- Job: keep a robot vacuum's sprung front bumper on the chassis while it slides 4 mm back and swings 1.25° either way about a peg.
- Datum: body centre, heights from the floor.
- Bumper: inner wall radius 172.5. Eight bosses end at height 25.8 on radius 169.7, with 1.75 holes, at 9.4, 35.2, 61.3 and 83° left of the front and 9.4, 35.2, 56.3 and 83° right.
- Chassis: floor underside at 26.0; its edge has radius 166 about a point 4 mm behind the centre. The 4 mm peg hangs from a lug on it to height 23.8, 165.3 ahead of the centre.
- Two 5.6 mm bosses hang from the floor 72.5 to each side, 130 ahead.
- Below: the cliff sensors' boards have their tops at 23.8, and the bow passes over them when the bumper is knocked. The caster's fork turns about a point 139 ahead; it is 36 across, with its top at 25.1. The bottom cover's collar round it rises to 25.7, with a notch 15 wide and down to 23.6 for the tab behind the peg.
- Loads: springs push the bumper forward with about 3 N. Someone may lift the 3.4 kg robot by it (33 N).
- Indoors, dusty; 150,000 a year.

The part has to join eight bosses, reach under the floor and guide one peg, all in a thin gap. A flat ABS moulding 1.8 mm thick does this in a simple two-plate tool. Its top lies at 25.8, which leaves 0.2 mm under the floor.

The bow is 5.4 mm wide and widens to 6.7 mm across the front, where it carries the peg's load. A slot 4.1 mm wide with 4 mm of run fits the peg. Its rear end holds the bumper against the springs, and its round ends let the bumper swing.

Two tongues reach 9 mm under the floor near the front. A tab at each end overlaps it by up to 9 mm, and stays under it when the bumper swings out. Tongues, tabs and the middle share a lift by the bumper; how evenly is to be tested. Low collars flank the screw heads.

The model, in CadQuery:

```python
"""Bumper retainer."""

import math
import cadquery as cq

SIDE_WALL = 2.5
SIDES = (1, -1)  # left, right
SMALL_CLEAR = 2.5
BUMPER_R = 175
BUMPER_END_Y = -9.5
BUMPER_TRAVEL = 4
BUMPER_PIVOT = (0, -165.3)
RETAINER_Z = 24
RETAINER_TOP = 25.8
RETAINER_R = 169.7
RETAINER_SCREWS = (9.4, -9.4, 35.2, -35.2, 61.3, -56.3, 83, -83)  # degrees from the front, toward the left
TONGUE_AT = (68, -151.5)
PEG_D = 4


def polar(radius, degrees, about=(0, 0)):
    return (about[0] + radius * math.cos(math.radians(degrees)), about[1] + radius * math.sin(math.radians(degrees)))


def rim(radius, degrees):
    """A place on the rim, by its angle from the front."""
    return polar(radius, degrees - 90)


def level():
    return cq.Workplane("XY", origin=(0, 0, RETAINER_Z))


def patch(places, length, width, radius):
    return level().pushPoints(places).rect(length, width).extrude(thickness).edges("|Z").fillet(radius)


def arc_slot(radius, start, end, width):
    inner, outside, middle = radius - width / 2, radius + width / 2, (start + end) / 2
    return (
        level()
        .moveTo(*polar(inner, start))
        .threePointArc(polar(inner, middle), polar(inner, end))
        .threePointArc(polar(width / 2, end + 90, polar(radius, end)), polar(outside, end))
        .threePointArc(polar(outside, middle), polar(outside, start))
        .threePointArc(polar(width / 2, start - 90, polar(radius, start)), polar(inner, start))
        .close()
        .extrude(thickness)
    )


outer = BUMPER_R - SIDE_WALL - 0.3
thickness = RETAINER_TOP - RETAINER_Z
heads = [rim(RETAINER_R, a) for a in RETAINER_SCREWS]

# wider where it carries the peg's load
wide = (
    level().circle(RETAINER_R).circle(165.5).extrude(thickness)
    .intersect(level().center(0, -100).rect(2 * TONGUE_AT[0], 200).extrude(thickness))
)

end_x = math.sqrt(outer**2 - BUMPER_END_Y**2)
outline = (
    level()
    .moveTo(-end_x, BUMPER_END_Y)
    .threePointArc((0, -outer), (end_x, BUMPER_END_Y))
    .close()
    .extrude(thickness)
)

result = (
    level().circle(BUMPER_R).circle(166.8).extrude(thickness)
    .union(wide)
    .union(patch([(s * TONGUE_AT[0], TONGUE_AT[1]) for s in SIDES], 10, 27, 3))
    .union(patch([(0, BUMPER_PIVOT[1] - 1)], 12, 9.9, 3))
    .union(patch([(s * 164.5, -16) for s in SIDES], 17, 16, 3))
    .intersect(outline)
)

# The tongues reach under the chassis floor; the slot guides the bumper on its peg and holds it against its springs
peg_slot = (
    level()
    .center(0, BUMPER_PIVOT[1] - BUMPER_TRAVEL / 2)
    .slot2D(BUMPER_TRAVEL + PEG_D + 0.1, PEG_D + 0.1, 90)
    .extrude(thickness)
)
result = result.cut(peg_slot)
result = result.cut(level().pushPoints(heads).circle(SMALL_CLEAR / 2).extrude(thickness))
for a in (18, -18, 74.5, -74.5):
    result = result.cut(arc_slot(169.8, a - 90 - 4.5, a - 90 + 4.5, 2.4))

# Collars at both sides of each screw head, and a shallow step in the middle
band = level().circle(RETAINER_R + 1.8).circle(RETAINER_R - 1.8).extrude(-1.2)
for at in heads:
    collar = level().center(*at).circle(7.2 / 2).circle(4.7 / 2).extrude(-1.2)
    result = result.union(collar.intersect(band))

step_y = BUMPER_PIVOT[1] - 3
result = result.cut(level().center(0, (step_y - 180) / 2).rect(20, step_y + 180).extrude(0.3))
```
